Each tilting joint of our underwater arm is driven on one side. On the other, a cheek needs a simple bearing on a fixed stub, and this part is that bearing. Six a year.

The stub is anodised aluminium, 29.96 mm across, and ends flush with the cheek's outer face. The cheek is aluminium, 12 mm thick, with a 40 mm bore and four M5 threads on a 50 mm circle, the first at 45°. The part goes in from outside, after the joint is closed.

It carries half the weight of the arm beyond it, about 500 N with shocks, and swings up to 120° at 15°/s. It stands in sea water and silt, and nobody will grease it. The stub must not rub endwise.

Acetal runs on anodised aluminium without grease, doesn't corrode and keeps the two metals apart. The load is small: 500 / (30 × 12) = 1.4 MPa, at 4 mm/s.

I make bearing and cover in one turned piece. A sleeve, 39.96 mm outside and 30.1 inside, fills the cheek's bore over its whole 12 mm. That leaves 0.14 mm of play on the stub, room for the slight swelling of acetal in water. Outside, a closed flange of 62 mm keeps silt off the stub's end. It is 4 mm thick, and the bore runs 0.5 mm into it, so the stub's end stays clear.

Four M5 screws through the flange make the sleeve turn with the cheek. Their 5.5 mm holes are drilled on the mill after turning. A worn cap comes off from outside without opening the joint.

The model, in CadQuery:

```python
"""Pivot cap."""

import cadquery as cq

SLIP = 0.04
CLEAR = {3: 3.4, 4: 4.5, 5: 5.5, 6: 6.6, 8: 9, 10: 11, 12: 13.5}
PLATE = 12
STUB = 30
PIVOT_CAP = (40, 60, 4, 50)

spigot, flange, thick, pcd = PIVOT_CAP
edge = 0.5

cap = (
    cq.Workplane("XY")
    .circle((flange + 2) / 2)
    .extrude(thick)
    .edges("%CIRCLE")
    .chamfer(edge)
    .union(cq.Workplane("XY").circle((spigot - SLIP) / 2).extrude(-PLATE))
    .cut(cq.Workplane("XY", origin=(0, 0, -PLATE)).circle((STUB + 0.1) / 2).extrude(PLATE + 0.5))
    .faces("<Z")
    .edges()
    .chamfer(edge)
)

# Points on a bolt circle.
cap = (
    cap.faces(">Z")
    .workplane(origin=(0, 0, thick))
    .polarArray(pcd / 2, 45, 360, 4)
    .hole(CLEAR[5])
)

result = cap
```
